We need the upper buoyancy block at the port bow of an underwater vehicle for 3,000 m, with at least 150 kg of lift in sea water. One a vehicle, 20 a year.

Measure x aft from the nose, y to port from the centreline and z from the ground. The block sits on another float whose top is at z = 1,385, and is glued to it. Its inner neighbours end at y = 190, and side panels lie at y = 825. The nose frame ends at x = 85, and nothing may stand above z = 2,080. A round thruster tunnel, 480 mm across, passes behind. Its axis lies at x = 1,120, goes through y = 850, z = 1,150, and leans 22° inboard going up. A 20 mm bulkhead stands on that same x. M12 panel bolts enter from the side at x, z = 444, 1,903 and 753, 1,412. Our router cuts 200 mm deep.

Among foams, only syntactic foam keeps its volume at 3,000 m, and that grade weighs about 0.53 g/cm³. The block fills the space from x = 115 to 1,078 and from y = 190 to 825, some 0.34 m³. It lifts 0.34 × (1,025 − 530) = 168 kg.

The aft face is set by the router. It stops 42 mm short of the tunnel's axis, so the hollow for the tunnel is 240 − 42 = 198 mm deep and can be cut from that end. It also leaves 32 mm to the bulkhead.

The top slopes down to the bow in two easy bends, from 2,070 to 1,885, so it doesn't catch on things. The outer front corner has a relief 30 mm deep and 80 wide over its full height. Two 22 mm holes, 45 deep, take threaded inserts for the panel bolts, since foam won't hold a thread. The blank is bonded up from slabs and routed.

The model, in build123d:

```python
"""Port bow float. Here y runs to starboard, so the brief's y to port is negative."""

import math
from build123d import *

FRAME_Y = 825  # outer faces of beams, posts and floats
MID_X = 1955
TUNNEL_X, TUNNEL_R, TUNNEL_TILT = (1120, 2790), 240, 22
SEAM_Z = 1385  # top of the front posts, underside of the bow floats
TUNNEL_FOOT = (850, 1150)  # y and z where a tunnel's axis leaves the side
FOAM_BOLTS = {  # x, z of the M12 bolts that hold the side panels on the floats
    "bow": [(444, 1903), (753, 1412)],
    "wing": [(747, 1154)],
    "upper": [(MID_X + s * 505, z) for s in (-1, 1) for z in (1950, 1760, 1403)],
    "lower": [(MID_X + s * 505, 1152) for s in (-1, 1)],
    "stern": [(3200, 1920), (3107, 1472)],
}
FOAM_TOP, CHANNEL_Y = 2070, 190
FOAM_GAP = 42
FOAM_NOSE_X = 115
BOW_CROWN = [(FOAM_NOSE_X, 1885, 110), (330, 1990, 700), (720, FOAM_TOP, 900)]
BOW_NOTCH = (145, 745)  # back and inner side of the relief up a bow float's outer corner, behind the nose upright
INSERT_D = 22
INSERT_L = 45
UP = (0, 0, 1)
AFT = (1, 0, 0)
STBD = (0, 1, 0)
ON_BASE = (Align.CENTER, Align.CENTER, Align.MIN)
ADD = Mode.ADD
CUT = Mode.SUBTRACT


def sin(degrees):
    return math.sin(math.radians(degrees))


def cos(degrees):
    return math.cos(math.radians(degrees))


def tan(degrees):
    return math.tan(math.radians(degrees))


def outline(corners):
    """A sketch through corners (u, v), or (u, v, radius) where they are rounded."""
    points, stops = [Vector(c[0], c[1]) for c in corners], []
    for k, corner in enumerate(corners):
        here = points[k]
        if len(corner) == 2:
            stops.append((here, None, here))
            continue
        back, on = (points[k - 1] - here).normalized(), (points[(k + 1) % len(points)] - here).normalized()
        half = back.get_angle(on) / 2
        run = corner[2] / tan(half)
        stops.append((here + back * run, here + (back + on).normalized() * (corner[2] / sin(half) - corner[2]), here + on * run))
    edges = []
    for (start, middle, end), following in zip(stops, stops[1:] + stops[:1]):
        if middle is not None:
            edges.append(Edge.make_three_point_arc(start, middle, end))
        if (following[0] - end).length > 1e-6:
            edges.append(Edge.make_line(end, following[0]))
    face = Face(Wire(edges))
    return face if face.normal_at().Z > 0 else -face


def oblong(u0, u1, v0, v1, radius=0):
    return [(u, v, radius) if radius else (u, v) for u, v in ((u0, v0), (u1, v0), (u1, v1), (u0, v1))]


def prism(corners, axis, start, end, mode=ADD):
    """Extrudes an outline along an axis. Its corners are (y, z) for "x", (x, z) for "y" and (x, y) for "z"."""
    plane, way = {"x": (Plane.YZ.offset(start), AFT), "y": (Plane.XZ.offset(-start), STBD), "z": (Plane.XY.offset(start), UP)}[axis]
    extrude(plane * outline(corners), amount=end - start, dir=way, mode=mode)


def rounds(points, way, d, length, mode=ADD):
    with Locations(*[Plane(p, z_dir=way).location for p in points]):
        Cylinder(d / 2, length, align=ON_BASE, mode=mode)


def holes(points, way, d, depth):
    rounds(points, way, d, depth, CUT)


def tunnel(x):
    way = (0, sin(TUNNEL_TILT), cos(TUNNEL_TILT))
    holes([Vector(x, -TUNNEL_FOOT[0], TUNNEL_FOOT[1]) - Vector(way) * 500], way, 2 * TUNNEL_R, 1800)


def insert_seats(bolts, shift=0):
    holes([(x - shift, -FRAME_Y, z) for x, z in FOAM_BOLTS[bolts]], STBD, INSERT_D, INSERT_L)


end = TUNNEL_X[0] - FOAM_GAP
with BuildPart() as foam:
    prism([(FOAM_NOSE_X, SEAM_Z), *BOW_CROWN, (end, FOAM_TOP), (end, SEAM_Z)], "y", -FRAME_Y, -CHANNEL_Y)
    prism(oblong(0, BOW_NOTCH[0], -FRAME_Y - 10, -BOW_NOTCH[1]), "z", SEAM_Z, FOAM_TOP, CUT)
    tunnel(TUNNEL_X[0])
    insert_seats("bow")

result = foam.part
```
